- The right leg and foot of a 110 g walking dinosaur toy with a robot look. A crank and a fixed guide pin move it.
- Datum: crank pin axis, X forward, Y up; Z outward from a plane 20 mm right of the toy's middle.
- Crank pin: 4 mm split stud; undersides of its barbs at Z 5.95.
- Guide pin: 4.4 mm, barbed, undersides at Z 4.7. It travels between Y 17.3 and 25.7.
- Hip cover: seats at Z 4.5 with two 2.6 mm pegs, 2.8 mm long, at X ±11. It covers a 16 mm radius round the hip and a tab up to Y 29.4.
- Floor: Y -54.6, under a self-adhesive pad 11 mm square and 2 mm thick.
- The left foot works beyond the toy's middle plane.
- Load: the toy's weight; 25 N at the crank pin if the foot is jammed.
- A child fits and removes it. 100,000 a year.

Nothing in the leg has to bend, so hip, shank and foot are one ABS moulding, drawn sideways. Shank and foot are hollow from the inner side with 1.3 mm walls.

- The hip hole is 4.25 mm and 5.8 mm long, which leaves 0.15 mm under the stud's barbs. At 25 N the pressure is 25/(4 × 5.8) = 1.1 MPa.
- The guide slot is 4.65 mm wide and ends at Y 28.2, 0.3 mm beyond the pin's highest reach. Its rim is 4.4 mm thick, so the guide's barbs pass it with 0.3 mm to spare.
- Six-sided sockets let the cover's pegs crush narrow lines only, so the cover fits by hand.
- The sole leans 0.6° as draft, which saves a side core. A seat 0.4 mm high marks where the pad goes.
- Prongs at toe and heel reach 8.8 mm inward to catch the toy as it rocks, and stay 11 mm clear of the middle plane.

The part in FreeCAD (millimetres):

```python
"""Right leg."""

import math
import FreeCAD as App
import Part
from FreeCAD import Vector

WALL = 1.5
DRAFT, SHUT_OFF = 1.0, 3.0  # on walls, and where steel closes on steel
PLAY = 0.25  # on the diameter of moulded running fits
CRUSH = 0.08
PEG_L = 3.5
GUIDE_D = 4.4
HIP_R, HIP_T, HIP_HUB_T, HIP_RIM = 16, 4.5, 5.8, 1.3
TAB_Y, TAB_R, TAB_FLARE = 20.9, 8.5, 9  # the tab above the hip
SLOT_FROM, SLOT_TO, SLOT_RIM_T, SLOT_RIM_W = 7, 28.2, 4.4, 1.3  # the guide slot
STUD_D = 4
COVER_PEG_X = 11
COVER_PEG_D = 2.6
GROOVE_ANGLE, GROOVE_R, GROOVE_DEPTH = 22, 2, 1.2  # two grooves across hip and cover
THIGH = [(14.3, 0.5), (0, -10), (-1, -14.3), (14, -21), (22.5, -15)]  # a pyramid from this outline up to its ridge
THIGH_RIDGE, THIGH_TOP = [(13, -8), (10, -10), (9.5, -13), (16, -17.5), (18.5, -15)], 6.4
KNEE_AT, KNEE_R, KNEE_TOP, KNEE_BOSS_R, KNEE_BOSS_TOP = Vector(19.6, -19.8, 0), 8.8, 7.5, 5.1, 9.3
ANKLE_AT, ANKLE_R, ANKLE_TOP, ANKLE_FACE_R = Vector(4, -35.2, 0), 8.8, 8.3, 6.3
SHIN_W, SHIN_TOP = 9.4, 6.2
LEG_WALL, SOLE, SOLE_DRAFT = 1.3, -52.2, 0.6  # the sole has draft and needs no side core
INSTEP, INSTEP_TOP, INSTEP_FLARE = [(-16.9, -54), (-11.8, -40.6), (-5.8, -38.8), (32.5, -37.5), (39, -41.2), (44.3, -54)], 11.8, 0.05
TOES = [  # root, crest of the arc, tip, inner end, outer end
    ((36, -43.3), (47.5, -46.4), 53.7, -8.8, 7.5), ((29, -43.5), (42.5, -46.2), 49, 0, 17.6), ((-9, -43.2), (-21, -45.8), -28.9, -8.8, 8)]
PRONGS_FROM, PRONGS_TO = -18.5, 43.5
POD = [  # the bulge on the outer side of the foot
    (12, -60, 12, -57.5), (30, -60, 26, -57.5), (39.3, -56, 30.5, -55), (39.2, -50, 30.7, -50), (36, -44, 29.3, -45.8), (30, -41, 26.3, -43.2), (21, -40.1, 20, -42.7),
    (11, -40.8, 12, -43.2), (2, -42.7, 4.7, -44.6), (-6, -46.7, -0.3, -48), (-11.3, -53, -2.8, -53), (-8, -59, -1, -57)]
POD_ROOT, POD_TOP, POD_FLARE = 8, 19.8, 0.1
PAD_X = 11.5
PAD_SEAT_W = 13.4
PAD_SEAT_T = 0.4


def polar(reach, angle):
    return Vector(reach * math.cos(math.radians(angle)), reach * math.sin(math.radians(angle)), 0)


def lean(length, angle=DRAFT):
    """What a drafted face gains over that length."""
    return length * math.tan(math.radians(angle))


def spans(points, steps):
    """The cubic spans of a smooth closed curve through points, four poles each."""
    count = len(points)
    chords = [(points[(i + 1) % count] - p) * (1 / h) for i, (p, h) in enumerate(zip(points, steps))]
    ways = list(chords)
    for i in list(range(count)) * 12:
        before, after = steps[i - 1], steps[i]
        total = (chords[i - 1] * 3 - ways[i - 1]) * after + (chords[i] * 3 - ways[(i + 1) % count]) * before
        ways[i] = total * (1 / (2 * (before + after)))
    return [[p, p + w * (h / 3), q - v * (h / 3), q] for p, q, w, v, h in zip(points, points[1:] + points[:1], ways, ways[1:] + ways[:1], steps)]


def bezier_edge(poles):
    curve = Part.BezierCurve()
    curve.setPoles(poles)
    return curve.toShape()


def bezier_face(rows):
    surface = Part.BezierSurface()
    surface.increase(3, 3)
    for i, row in enumerate(rows, 1):
        for j, pole in enumerate(row, 1):
            surface.setPole(i, j, pole)
    return surface.toShape()


def pillow(rows, low, high, full=0.7, wall=0.0, rise=0.0):
    """A rounded body: its outline (anticlockwise) at Z = low curves in to a flat at Z = high, which slopes by rise along X. With wall: the room inside it."""
    rims, flats = [Vector(r[0], r[1], 0) for r in rows], [Vector(r[2], r[3], 0) for r in rows]
    sides = [b - a for a, b in zip(rims, rims[1:] + rims[:1])]
    along = [Vector(side).normalize() for side in sides]
    middle = sum(f.x for f in flats) / len(flats)
    meridians = []
    for i, (rim, flat) in enumerate(zip(rims, flats)):
        way = (along[i] + along[i - 1]).normalize()
        inward = Vector(-way.y, way.x, 0)
        rim, flat = rim + inward * wall, flat + inward * max(0, wall - 0.5 * (flat - rim).Length)
        foot_z, top = low - bool(wall), high - wall + rise * (flat.x - middle)
        height = top - foot_z
        meridians.append([rim + Vector(0, 0, foot_z), rim + inward * lean(full * height, 1.5 * DRAFT) + Vector(0, 0, foot_z + full * height),
                          flat + (rim - flat) * full + Vector(0, 0, top - 0.02 * height), flat + Vector(0, 0, top)])
    levels = [spans(list(level), [side.Length ** 0.7 for side in sides]) for level in zip(*meridians)]
    caps = [Part.Face(Part.Wire([bezier_edge(span) for span in levels[k]])) for k in (0, -1)]
    solid = Part.makeSolid(Part.Shell(caps + [bezier_face(patch) for patch in zip(*levels)]))
    if solid.Volume < 0:
        solid.reverse()
    return solid


def polygon(corners, z=0.0):
    """A closed wire through corners at that Z."""
    points = [Vector(c[0], c[1], z) for c in corners]
    return Part.makePolygon(points + points[:1])


def inset(corners, by):
    """The corners of a convex polygon whose sides all move inward."""
    points, smaller = [Vector(c[0], c[1], 0) for c in corners], []
    for i, point in enumerate(points):
        before, after = (points[i - 1] - point).normalize(), (points[(i + 1) % len(points)] - point).normalize()
        smaller.append(point + (before + after) * (by / math.sin(before.getAngle(after))))
    return smaller


def rectangle(middle, length, width, angle=0):
    """The corners of a rectangle."""
    u, v = polar(length / 2, angle), polar(width / 2, angle + 90)
    return [middle + u + v, middle - u + v, middle - u - v, middle + u - v]


def round_top(solid, edge, sharp=0):
    """Rounds the edges of the top face; the lowest so many along Y stay sharp."""
    top = max(solid.Faces, key=lambda f: f.CenterOfMass.z)
    return solid.makeFillet(edge, sorted(top.Edges, key=lambda e: e.CenterOfMass.y)[sharp:])


def slab(outline, low, high, edge=0.0, taper=DRAFT, sharp=0):
    """A drafted prism from Z = low to high, its top rounded by edge; outline gives the wire for an inset."""
    wires = [outline(by).translated(Vector(0, 0, z)) for by, z in ((0, low), (lean(high - low, taper), high))]
    prism = Part.makeLoft(wires, True, True)
    return round_top(prism, edge, sharp) if edge else prism


def round_slab(points, low, high, by, taper=DRAFT):
    """A drafted disc whose rim at Z = low is the circle through three points, inset; it reaches 1 beyond low and high."""
    circle = Part.Circle(*[Vector(p[0], p[1], 0) for p in points])
    centre, height = circle.Center, high - low + 2
    radius = circle.Radius - by + lean(1, taper)
    cone = Part.makeCone(radius, radius - lean(height, taper), height, centre + Vector(0, 0, low - 1))
    cone.rotate(centre, Vector(0, 0, 1), 180)  # keeps the seam off the arc
    return cone, centre


def beyond(point, normal):
    """A large block on the side of a plane that its normal points to."""
    block = Part.makeBox(200, 200, 60, Vector(-100, -100, 0))
    return block.transformed(App.Placement(point, App.Rotation(Vector(0, 0, 1), normal)).toMatrix())


def turned(profile):
    """A body of revolution about Z; a third number rounds that corner of the profile."""
    points, path, edges = [Vector(c[0], 0, c[1]) for c in profile], [], []
    for i, (point, corner) in enumerate(zip(points, profile)):
        before, after = (points[i - 1] - point).normalize(), (points[(i + 1) % len(points)] - point).normalize()
        half, radius = before.getAngle(after) / 2, corner[2] if len(corner) > 2 else 0
        reach = radius / math.tan(half)
        middle = point + (before + after).normalize() * (radius / math.sin(half) - radius) if radius else None
        path.append((point + before * reach, middle, point + after * reach))
    for (start, middle, end), following in zip(path, path[1:] + path[:1]):
        if middle:
            edges.append(Part.Arc(start, middle, end).toShape())
        edges.append(Part.makeLine(end, following[0]))
    return Part.Face(Part.Wire(edges)).revolve(Vector(0, 0, 0), Vector(0, 0, 1), 360)


def post(at, d, start, end, taper=0.8 * DRAFT):
    """A round post along Z that is d across at its end and grows toward its start."""
    return Part.makeCone(d / 2 + lean(abs(end - start), taper), d / 2, abs(end - start), Vector(at[0], at[1], start), Vector(0, 0, end - start))


def bore(at, d, mouth, floor, lead=0.3):
    """A hole along Z with a lead-in at its mouth."""
    way, depth = math.copysign(1, floor - mouth), abs(floor - mouth)
    profile = [(0, -lead), (d / 2 + 2 * lead, -lead), (d / 2, lead), (d / 2, depth), (0, depth)]
    return turned([(r, mouth + way * z) for r, z in profile]).translated(Vector(at[0], at[1], 0))


def six_sided(at, levels):
    """A loft through hexagons, each given as its Z and its width across flats."""
    middle = Vector(at[0], at[1], 0)
    wires = [polygon([middle + polar(flats / 2 / math.cos(math.radians(30)), 60 * i) for i in range(6)], z) for z, flats in levels]
    return Part.makeLoft(wires, True, True)


def socket(at, peg_d, mouth, floor):
    """A six-sided socket whose flats a round peg crushes; beyond the peg it has draft."""
    way, flats, further = math.copysign(1, floor - mouth), peg_d - CRUSH, abs(floor - mouth) - PEG_L
    levels = [(mouth, flats + 0.3), (mouth + way * 0.3, flats), *[(mouth + way * PEG_L, flats)] * (further > 0), (floor, flats - 2 * lean(max(further, 0), 0.7 * DRAFT))]
    return six_sided(at, levels)


def rib(a, b, thickness, root, tip, taper=0.6 * DRAFT):
    """A drafted wall along X from a to b that stands on Z = root and is that thick at Z = tip."""
    a, b, grow = Vector(a[0], a[1], 0), Vector(b[0], b[1], 0), 2 * lean(abs(root - tip), taper)
    wires = [polygon(rectangle((a + b) * 0.5, (b - a).Length + more, thickness + more), z) for z, more in ((root, grow), (tip, 0))]
    return Part.makeLoft(wires, True, True)


def tab_outline(by=0.0, root=6):
    """The tab above the hip that holds the guide slot."""
    middle, radius, root = Vector(0, TAB_Y, 0), TAB_R - by, root + by
    right, left = middle + polar(radius, TAB_FLARE), middle + polar(radius, 180 - TAB_FLARE)
    half = right.x + lean(right.y - root, TAB_FLARE)
    lines = Part.makePolygon([left, Vector(-half, root, 0), Vector(half, root, 0), right])
    arc = Part.makeCircle(radius, middle, Vector(0, 0, 1), TAB_FLARE, 180 - TAB_FLARE)
    return Part.Wire(lines.Edges + [arc])


def slot_outline(more=0.0):
    half = (GUIDE_D + PLAY) / 2
    low, high, r = SLOT_FROM + half, SLOT_TO - half, half + more
    return Part.Wire([
        Part.makeCircle(r, Vector(0, high, 0), Vector(0, 0, 1), 0, 180),
        Part.makeLine(Vector(-r, high, 0), Vector(-r, low, 0)),
        Part.makeCircle(r, Vector(0, low, 0), Vector(0, 0, 1), 180, 360),
        Part.makeLine(Vector(r, low, 0), Vector(r, high, 0))])


def below_sole(lift=0.0):
    return beyond(Vector(0, SOLE + lift, 0), Vector(0, -1, lean(1, SOLE_DRAFT)))


def make_instep(wall=0.0):
    low, high = -int(bool(wall)), INSTEP_TOP + 3
    # straight sides, the upper one carried on past the arc
    (x1, y1), (x2, y2) = INSTEP[2:4]
    far = (x1 + 1.5 * (x2 - x1), y1 + 1.5 * (y2 - y1))
    corners = INSTEP[:3] + [far, (far[0], INSTEP[0][1])]
    body = slab(lambda by: polygon(inset(corners, wall + by)), low, high)
    # the arc at the front
    disc, centre = round_slab(INSTEP[3:], low, high, wall)
    front = Part.makeBox(40, 60, high - low + 2, Vector(centre.x, centre.y - 30, low - 1))
    body = body.cut(front.cut(disc))
    # the sloping top
    base = min(body.Faces, key=lambda f: f.CenterOfMass.z)
    body = body.cut(beyond(Vector(base.CenterOfMass.x, 0, INSTEP_TOP - wall), Vector(-INSTEP_FLARE, 0, 1)))
    return round_top(body, 1.8 - wall, sharp=1)


def foot(wall=0.0):
    """Instep, toes, heel and side pod; with wall, the room inside them."""
    below, under = INSTEP[0][1], int(bool(wall))
    toes = []
    for root, crest, tip, inner, outer in TOES:
        low, high = inner - under, outer - wall
        far = tip + math.copysign(5, tip - root[0])
        corners = [(root[0], below), (far, below), (far, root[1] + 5), (root[0], root[1] + 5)]
        block = slab(lambda by: polygon(inset(corners, wall + by)), low, high, taper=SOLE_DRAFT)
        disc, centre = round_slab([root, crest, (tip, below)], low, high, wall, SOLE_DRAFT)
        toes.append(round_top(block.common(disc), 2.2 - wall, sharp=2))
    body = make_instep(wall).fuse(toes).removeSplitter()
    body = body.fuse(pillow(POD, POD_ROOT, POD_TOP, 0.78, wall, POD_FLARE)).removeSplitter()
    return body.cut(below_sole(wall))


def ankle_outline(radius, by=0.0):
    radius, end = radius - by, by - 6
    lines = Part.makePolygon([ANKLE_AT + Vector(x, y, 0) for x, y in ((-radius, 0), (-radius, end), (radius, end), (radius, 0))])
    return Part.Wire(lines.Edges + [Part.makeCircle(radius, ANKLE_AT, Vector(0, 0, 1), 0, 180)])


def shank(wall=0.0):
    """Thigh, knee, shin and ankle; with wall, the room inside them."""
    under = int(bool(wall))
    thigh = Part.makeLoft([polygon(inset(THIGH, 0.7 * wall), -under), polygon(inset(THIGH_RIDGE, 0.6 * wall), THIGH_TOP - wall)], True, True)
    thigh = thigh.cut(post((0, 0), 2 * (HIP_R + 0.2 + 0.8 * wall), THIGH_TOP + 1, -2 if wall else HIP_T))
    if wall:
        knee = [(0, -1), (KNEE_R - wall, -1), (KNEE_R - wall - 0.15, KNEE_TOP - 2, 0.6), (KNEE_BOSS_R - wall, KNEE_TOP - 2), (KNEE_BOSS_R - wall - 0.1, KNEE_BOSS_TOP - wall, 0.6), (0, KNEE_BOSS_TOP - wall)]
    else:
        knee = [(0, 0), (KNEE_R, 0), (KNEE_R - lean(KNEE_TOP), KNEE_TOP, 1.6), (KNEE_BOSS_R + 1.2, KNEE_TOP), (KNEE_BOSS_R + 0.9, KNEE_TOP - 0.7), (KNEE_BOSS_R + 0.05, KNEE_TOP - 0.7),
                (KNEE_BOSS_R, KNEE_BOSS_TOP, 1.5), (0, KNEE_BOSS_TOP)]
    body = thigh.fuse(turned(knee).translated(KNEE_AT)).removeSplitter()
    shin = rectangle((KNEE_AT + ANKLE_AT) * 0.5, (KNEE_AT - ANKLE_AT).Length, SHIN_W - 2 * wall, 45)
    body = body.fuse(slab(lambda by: polygon(inset(shin, by)), -under, SHIN_TOP - wall, 2.6 - wall)).removeSplitter()
    body = body.fuse(slab(lambda by: ankle_outline(ANKLE_R - wall, by), -under, ANKLE_TOP - wall, 1.8 - wall, sharp=1)).removeSplitter()
    if wall:
        face = post(ANKLE_AT, 2 * (ANKLE_FACE_R - wall), ANKLE_TOP - wall - 1, ANKLE_TOP + 0.7 - wall, 10)
    else:
        face = slab(lambda by: ankle_outline(ANKLE_FACE_R, by), ANKLE_TOP - 1, ANKLE_TOP + 0.7, 0.5, sharp=1)
    return body.fuse(face).removeSplitter()


def hip_notches(more=0.0):
    return [Part.makeCylinder(GROOVE_R + more, HIP_T + 2, polar(HIP_R + GROOVE_R - GROOVE_DEPTH, GROOVE_ANGLE + turn) - Vector(0, 0, 1)) for turn in (0, 180)]


def between_prongs():
    """What is cut from the foot's inner side to leave a prong at toe and heel."""
    middle = Vector((PRONGS_FROM + PRONGS_TO) / 2, SOLE, 0)
    wires = [polygon(rectangle(middle, PRONGS_TO - PRONGS_FROM + more, 50 + more), z) for z, more in ((0, 0), (-10, 2 * lean(10, SHUT_OFF)))]
    return Part.makeLoft(wires, True, True)


def make_right_leg():
    sockets = [(side * COVER_PEG_X, 0) for side in (1, -1)]

    dish = Part.makeCylinder(HIP_R - HIP_RIM, HIP_T, Vector(0, 0, WALL))
    tab = Part.Face(tab_outline(HIP_RIM)).extrude(Vector(0, 0, HIP_T))
    dish = dish.fuse(tab.translated(Vector(0, 0, WALL))).removeSplitter()
    for tool in hip_notches(HIP_RIM - 0.2) + [post(at, 5.2, 0, HIP_T - 0.1) for at in sockets]:
        dish = dish.cut(tool)
    dish = dish.cut(slab(lambda by: slot_outline(SLOT_RIM_W + 0.1 - by), 0, SLOT_RIM_T))

    leg = foot()
    for part in (
        rib((PAD_X - PAD_SEAT_W / 2, SOLE), (PAD_X + PAD_SEAT_W / 2, SOLE), 2 * PAD_SEAT_T - 2 * lean(PAD_SEAT_W, SOLE_DRAFT), 0, PAD_SEAT_W),
        shank(),
        Part.makeCone(HIP_R + lean(HIP_T), HIP_R, HIP_T),
        slab(tab_outline, 0, HIP_T),
    ):
        leg = leg.fuse(part).removeSplitter()
    for room in (foot(LEG_WALL), shank(LEG_WALL), dish):
        leg = leg.cut(room)
    leg = leg.fuse(post((0, 0), STUD_D + 3, WALL, HIP_HUB_T)).removeSplitter()
    for tool in (
        *[post(polar(HIP_R + GROOVE_R - GROOVE_DEPTH, GROOVE_ANGLE + turn), 2 * GROOVE_R, HIP_T + 1, -1, DRAFT) for turn in (0, 180)],
        between_prongs(),
        slab(lambda by: slot_outline(-by), 0, HIP_T, taper=-0.6 * DRAFT),
        bore((0, 0), STUD_D + PLAY, 0, HIP_HUB_T, 0.4),
        *[socket(at, COVER_PEG_D, HIP_T - 0.1, WALL) for at in sockets],
    ):
        leg = leg.cut(tool)
    return leg.removeSplitter()


result = make_right_leg()
Part.show(result)
```
